This part covers the hip drive and thigh of an exoskeleton's left leg. Positions are from the hip axis, in mm: forward, down, outward from the link's plane.

- Drive: 120 diameter to 23 out, 113 to 54.5, 88 to 76.5.
- M3 threads: (38, 14, 76.5) and (−28, 29, 76.5) on the drive, (29, 281, 37.7) on the thigh.
- Link tube: 40 wide, leaning 6° forward, outer face 41 out. A 52 × 80 circuit board stands on it, 170 down.
- The knee's cover, 59 radius, turns about an axis 380 down. The thigh's knee arm flares into a disc of 61 radius round that axis, and is up to 37.7 out.
- A 7 cable enters at (−37, 54, 48) through a grommet for a 10 hole.
- A 5.2 cable leaves over the knee, about 105 out, and must be held there yet come free with the cover off.
- A 3 mm key must reach a brake screw at (−3, −33, 78.5).
- Knocks and showers; no leg load. 3 a year.

The shell only has to keep knocks and rain off, so it is a 1.5 mm skin, open toward the leg. I sinter it in PA12 and paint it. Its length of about 400 mm lies diagonally in the printer.

A round cap with a long blister covers the drive, and a faceted body the tube and board. The lower end is cut back to 63.5 mm from the knee axis, 4.5 mm clear of the turning cover.

Three recessed M3 screws hold it, in 9.6 mm bosses that reach down to the threads. The knee cable leaves through a short tunnel. Inside, a rib has a 5.2 mm eye with a 3.6 mm slit, so the cable snaps in and the shell lifts off without unplugging it.

The hip cable's hole is open to the shell's edge for the same reason. A 5 mm hole in a shallow dimple lets the key reach the brake screw, and takes a plug.

The model, in CadQuery:

```python
"""Thigh shell left.

It is drawn as the right one, from the hip axis: X forward, Y up, Z outward. Then it is turned 38 degrees for the printer, and mirrored.
"""

import math
import cadquery as cq

CLEAR = {2.5: 2.7, 3: 3.4, 4: 4.5, 5: 5.5, 6: 6.6, 8: 9}


def polar(r, angle):
    return r * math.cos(math.radians(angle)), r * math.sin(math.radians(angle))


def turned(x, y, angle):
    c, s = polar(1, angle)
    return x * c - y * s, x * s + y * c


def oblong(x0, x1, y0, y1, r=0):
    return [(x0, y0, r), (x1, y0, r), (x1, y1, r), (x0, y1, r)]


THIGH = 380
KNEE_OUT = 22
DISC_R = 61
HOUSING_D = 120
RELEASE_AT = 33
CUP_TOP = 76.5
LINK_WALL = 3
LINK_Z = 16
LINK_LEAN = 6
TANG_H = 18.7
TANG_Z = LINK_Z + LINK_WALL
CAP_TURN, CAP_SCREW = 7, (34, -22)  # the blister points forward of the tube
CAP_SCREWS = [turned(k * CAP_SCREW[0], CAP_SCREW[1], CAP_TURN) for k in (1, -1)]


def on_link(s, across=0):
    """The point s down the link tube, in the link's frame."""
    return turned(across, -s, LINK_LEAN)


THIGH_SCREW = (29, -281)
WALL = 1.5
BARREL_R, BARREL_Z0, BARREL_Z1, CAP_R, CAP_Z = 59, 27, 70, 53, 89
FLARE_D = 156  # the thigh shell's inner edges clear the knee arm's flare
BLISTER_L, BLISTER_W, BLISTER_AT, BLISTER_Z = 168, 58, 64, 96
DIMPLE_D, DIMPLE_H, KEY_HOLE_D = 9, 0.4, 5  # over the brake's release screw
LOOM_Z, LOOM_D = 83.3, 5.2  # where the bus crosses the knee, under the cap
GROMMET_D = 10
GROMMET_AT = (-37.5, -54, 48)
GROMMET_WAY = (*polar(1, 172), 0)
THIGH_ROWS = [(-12, -38, 66, 12, 62), (-60, -39, 70, 12, 75), (-108, -34, 72, 12, 84), (-156, -22, 72, 14, 89), (-204, -17, 70, 17, 94), (-252, -13, 66, 20, 97), (-300, -4, 59, 25, 96), (-348, 2, 49, 32, 91)]


def corners(points):
    """A closed outline through (x, y, radius) as (start, middle, end) of each corner's arc; a sharp corner has one point."""
    out = []
    for a, b, c in zip(points[-1:] + points[:-1], points, points[1:] + points[:1]):
        tip, r = cq.Vector(*b[:2]), b[2]
        u, v = (cq.Vector(*a[:2]) - tip).normalized(), (cq.Vector(*c[:2]) - tip).normalized()
        half = u.getAngle(v) / 2
        out.append((tip + u * (r / math.tan(half)), tip + (u + v).normalized() * (r / math.sin(half) - r), tip + v * (r / math.tan(half))) if r else (tip,))
    return out


def outline(points, plane="XY", offset=0):
    """The closed wire through (x, y, radius) corners."""
    arcs = corners(points)
    last = arcs[-1][-1]
    wire = cq.Workplane(plane).workplane(offset=offset).moveTo(last.x, last.y)
    for start, *arc in arcs:
        wire = wire.lineTo(start.x, start.y)
        if arc:
            wire = wire.threePointArc(*arc)
    return wire.close()


def slab(points, z0, z1, plane="XY"):
    """Extrudes an outline from z0 to z1 above the plane."""
    return outline(points, plane, z0).extrude(z1 - z0)


def drum(d, z0, z1, at=(0, 0)):
    return cq.Workplane("XY", origin=(*at, z0)).circle(d / 2).extrude(z1 - z0)


def limb(rows, wall):
    """A link's faceted body; with a wall, the room inside it, open toward the leg and at the lower end."""
    sections = []
    for k, (y, x0, x1, z0, z1) in enumerate(rows):
        x0, x1, z0, z1, ease = x0 + wall, x1 - wall, z0 - wall, z1 - wall, 0.6 * wall
        shape = [(x0, z0, 0), (x1, z0, 0), (x1, z1 - 18 + ease, 9 - wall), (x1 - 17 + ease, z1, 16 - wall), (x0 + 12 - ease, z1, 14 - wall), (x0, z1 - 12 + ease, 14 - wall)]
        sections.append(outline(shape, "XZ", -y + wall * (k in (0, len(rows) - 1))).val())
    return cq.Workplane(obj=cq.Solid.makeLoft(sections))


def drive_cap(wall, slope):
    """Barrel, cap and the elliptical blister, which sinks toward its tip by slope."""
    blister = (
        cq.Workplane("XY", origin=(0, -BLISTER_AT, -wall))
        .ellipse(BLISTER_L / 2 - wall, BLISTER_W / 2 - wall, rotation_angle=90)
        .extrude(-32)
        .faces(">Z")
        .edges()
        .fillet(6 - wall)
        .rotate((0, 0, 0), (1, 0, 0), slope)
        .rotate((0, 0, 0), (0, 0, 1), LINK_LEAN + CAP_TURN)
        .translate((0, 0, BLISTER_Z))
    )
    steps = [(0, BARREL_Z0 - wall, 0), (BARREL_R - wall, BARREL_Z0 - wall, 0), (BARREL_R - wall, BARREL_Z1 - wall, 4 - wall), (CAP_R - wall, BARREL_Z1 - wall, 0), (CAP_R - wall, CAP_Z - wall, 7 - wall), (0, CAP_Z - wall, 0)]
    return outline(steps, "YZ").revolve(360, (0, 0, 0), (0, 1, 0)).union(blister)


def screw_well(body, at, floor, top, thick):
    """A boss that stands on floor, with a recessed M3 screw in it."""
    return (
        body.union(drum(9.6, floor, top, at))
        .cut(drum(6.4, floor + thick, top + 20, at))
        .cut(drum(CLEAR[3], floor, top, at))
    )


WELL_T, SHELL_SKEW = 3.5, 38  # the thigh shell lies diagonally in the printer
TUNNEL = cq.Location((*THIGH_SCREW, 0), (0, 0, 1), -16)  # the bus leaves the thigh toward the knee axis
TUNNEL_EYE = (0, -34, KNEE_OUT + LOOM_Z)


def make_thigh_shell_right():
    ramp = slab([(-45, 80, 0), (14, 80, 0), (14, 99, 6), (-45, KNEE_OUT + CAP_Z + 4, 0)], -11, 11, "YZ")
    ramp = ramp.edges().filter(lambda e: abs(e.Center().x) > 10 and e.Center().z > 85 and e.Center().y > -44).fillet(4)

    duct = (
        slab([(-46, 70, 0), (-7, 70, 0), (-7, 101, 0), (-46, KNEE_OUT + CAP_Z + 1, 0)], -8, 8, "YZ")
        .cut(slab(oblong(-9, 9, TUNNEL_EYE[1] - 2, TUNNEL_EYE[1] + 2), TUNNEL_EYE[2] - 5, 120))  # a rib whose eye grips the bus
        .union(cq.Workplane("XZ", origin=TUNNEL_EYE).circle(LOOM_D / 2).extrude(3, both=True))
        .union(cq.Workplane("XY", origin=TUNNEL_EYE).box(0.7 * LOOM_D, 6, 6, centered=(True, True, False)).translate((0, 0, -6)))  # the bus snaps in through this slit, so the shell comes off by itself
    )

    shell = limb(THIGH_ROWS, 0).union(drive_cap(0, 1)).union(cq.Workplane(obj=ramp.val().moved(TUNNEL)))
    for room in (limb(THIGH_ROWS, WALL), drive_cap(WALL, 1), cq.Workplane(obj=duct.val().moved(TUNNEL))):
        shell = shell.cut(room)
    shell = (
        shell.cut(drum(HOUSING_D + 2, 0, BARREL_Z0))
        .cut(drum(KEY_HOLE_D, CUP_TOP, CAP_Z, on_link(-RELEASE_AT)))
        .cut(drum(2 * DISC_R + 5, 0, 130, (0, -THIGH)))
        .cut(drum(FLARE_D, 0, TANG_Z + TANG_H, (0, -THIGH)))
        .cut(slab(oblong(GROMMET_AT[1] - 3.7, GROMMET_AT[1] + 3.7, 0, GROMMET_AT[2]), -50, -25, "YZ"))  # the shell slips over the hip cable
        .cut(slab(oblong(-50, -25, GROMMET_AT[1], 0), 0, BARREL_Z0))
        .cut(cq.Workplane(cq.Plane(origin=GROMMET_AT, normal=GROMMET_WAY)).circle(GROMMET_D / 2).extrude(6, both=True))
    )
    for spot in CAP_SCREWS:
        shell = screw_well(shell, turned(*spot, LINK_LEAN), CUP_TOP, CAP_Z - 1, WELL_T + 0.5)
    shell = shell.cut(drum(DIMPLE_D, CAP_Z - DIMPLE_H, CAP_Z, on_link(-RELEASE_AT)))
    shell = screw_well(shell, THIGH_SCREW, TANG_Z + TANG_H, 98, WELL_T)
    return shell.rotate((0, 0, 0), (0, 0, 1), SHELL_SKEW)


part = make_thigh_shell_right()

result = part.mirror("YZ")
```
